Please design the fixed axle for a track's idler wheel, 120 a year. The wheel turns on it and it stands still in a fork.

All distances are from the wheel's middle plane and the same on both sides:
- sealed ball bearing 6205 (25 × 52 × 15), outer face at 32; the hub's shoulders behind the two bearings are 33.7 apart
- shim ring, bore 25.1, from 32 to 34
- fork arm from 34 to 44, with an open slot 25.4 wide that the axle enters from the front
- thick washer for M16, from 44 to 50
- M16 lock nut, 19.6 high

The nuts must hold the fork arms and the inner rings tight without loading the balls. At worst the track pulls with 9.8 kN across the axle. It works in wet soil, and the fork must release the axle with the bearings still on it.

The clamping path sets the shape. Nut, washer, fork arm, shim and inner ring all press on a 31 mm collar, 34 mm long. As that is 0.3 mm more than the hub's shoulders, the outer rings, pressed into the hub, stay clear of the shoulders and the balls stay free.

The bearing seats are 25.01 mm, a light press. Beyond them the axle drops to 24.95 mm for the shims and fork slots. This step ends at 42 mm, 2 mm inside the fork's outer face, so the washer lands on the fork and not on the axle. M16 ends bring the length to 142 mm, just past the nuts.

Each bearing passes 4.9 kN to a fork arm 14.5 mm further out: 71 N·m, or 46 MPa in a 25 mm section. C45 bright bar carries that easily. The part is the same from both ends, so it is turned end by end in a collet. It is zinc plated except on the bearing seats.

The part in build123d (millimetres):

```python
"""Idler axle. A collar between the two bearings; beyond each a slip seat for the fork."""

from build123d import *

LEAD = 0.5  # lead-in chamfers
B6205 = (25, 52, 15)
SHIM_T = 2
AXLE_COLLAR_D = 31
AXLE_SLIP_D = 24.95
AXLE_THREAD = 16
AXLE_END_L = 29
RING_GRIP = 0.01
IDLER_HUB_L = 64
FORK_T = 10
IDLER_AXLE_STEP = IDLER_HUB_L / 2 + SHIM_T + FORK_T - 2


def outline(points, plane=Plane.XY):
    with BuildSketch(plane) as sketch:
        with BuildLine():
            Polyline(*points, close=True)
        make_face()
    return sketch.sketch


def turn(points, mode=Mode.ADD):
    """Revolves a half section of (radius, z) points about z."""
    revolve(outline(points, Plane.XZ), Axis.Z, mode=mode)


def both_ends(points):
    """A half section that is the same either side of z = 0, from its upper half."""
    return points + [(r, -z) for r, z in reversed(points)]


def axle_end(d, step):
    """Half section of an M16 end, and the shoulder of the seat behind it."""
    thread, end = AXLE_THREAD / 2, step + AXLE_END_L
    return [(0, end), (thread - 1.5, end), (thread, end - 1.5), (thread, step), (d / 2 - LEAD, step), (d / 2, step - LEAD)]


seat, end = (B6205[0] + RING_GRIP) / 2, IDLER_HUB_L / 2
with BuildPart() as p:
    turn(both_ends(axle_end(AXLE_SLIP_D, IDLER_AXLE_STEP) + [(AXLE_SLIP_D / 2, end), (seat, end - LEAD), (seat, end - B6205[2]), (AXLE_COLLAR_D / 2, end - B6205[2])]))

result = p.part
```
